Design the cross member at the root of the robot's forearm, on which the forearm swings. Take the pivot's axis and the robot's middle as datum.

A fixed 16 mm shaft runs along the axis. It carries your part through two flanged bronze bushes, whose flanges bear on its end faces 120 mm left and right of the middle. The bushes are 20 mm in diameter, 17.8 mm long and pressed in; their flanges are 30 mm.

Two forearm members hang below, their top faces 20 mm under the axis: a 40 mm square tube centred 70 mm to the right, and a 12 mm thick bar centred 49 mm to the left. Both end 20 mm behind the axis and can be threaded from above.

An actuator pushes along the forearm, away from the pivot, with up to 4 kN, shared about equally by both members. The arm works outdoors. Yearly need: 25.

A 40 mm square bar puts its underside exactly 20 mm below the axis, so both members bolt to a flat face without packing. It is 240 mm of 6061-T6, sawn and then drilled in a jig.

A 17 mm bore runs right through and clears the shaft by half a millimetre. Each end is reamed to 20 mm for 20 mm of depth to take a bush, and the square end backs the whole flange.

Six 6.6 mm holes go down through the bar: four over the tube, two over the side bar. They stand 13.5 mm before and behind the axis, which leaves 1.7 mm between hole and bore, and 3.2 mm to the outside.

The section at the left member is the most heavily bent. With about 1.8 kN at the bush and a 62 mm lever it sees 112 N m. Less bore and holes, that is about 20 MPa.

The part in build123d (millimetres):

```python
"""Elbow beam."""

from build123d import *

RIGHT = (0, 1, 0)
UP = (0, 0, 1)
SIDES = (-1, 1)
CLEAR = {3: 3.4, 4: 4.5, 5: 5.5, 6: 6.6, 8: 9, 10: 11}  # ISO 273 medium clearance holes
LEAD_IN = 0.5


def grid(firsts, seconds):
    return [(a, b) for a in firsts for b in seconds]


def both(half, centre=0):
    return centre - half, centre + half


HULL_W = 240
WALL_Y = HULL_W / 2
PIVOT_D = 16
BUSH_D = 20
BUSH_SEAT = 20
TUBE = 40
TUBE_Y = 70
BEAM_SCREWS_U, BEAM_SCREWS_Y = both(13.5), both(9, TUBE_Y)
SIDE_BAR_Y = -49


def on_z(z, points):
    return [(x, y, z) for x, y in points]


def hole(points, out, d, depth):
    """Holes from points on a face that looks toward out."""
    with Locations(*(Plane(p, z_dir=out) for p in points)):
        Cylinder(d / 2, depth, align=(Align.CENTER, Align.CENTER, Align.MAX), mode=Mode.SUBTRACT)


def countersink(points, out, d, wide):
    with Locations(*(Plane(p, z_dir=out) for p in points)):
        Cone(d / 2, wide / 2, (wide - d) / 2, align=(Align.CENTER, Align.CENTER, Align.MAX), mode=Mode.SUBTRACT)


def seat(points, out, d, depth):
    """Reamed holes with a lead-in."""
    hole(points, out, d, depth)
    countersink(points, out, d, d + 2 * LEAD_IN)


def bush_seats():
    """A seat for a pivot bush at each end of the bar."""
    for s in SIDES:
        seat([(0, s * WALL_Y, 0)], (0, s, 0), BUSH_D, BUSH_SEAT)
        with Locations(Plane((0, s * (WALL_Y - BUSH_SEAT), 0), z_dir=(0, -s, 0))):  # the drill's point
            Cone(BUSH_D / 2, 0, 0.3 * BUSH_D, align=(Align.CENTER, Align.CENTER, Align.MIN), mode=Mode.SUBTRACT)


BEAM_SCREWS = grid(BEAM_SCREWS_U, (*BEAM_SCREWS_Y, SIDE_BAR_Y))

with BuildPart() as part:
    Box(TUBE, HULL_W, TUBE)
    hole([(0, WALL_Y, 0)], RIGHT, PIVOT_D + 1, HULL_W)
    bush_seats()
    hole(on_z(TUBE / 2, BEAM_SCREWS), UP, CLEAR[6], TUBE)

result = part.part
```
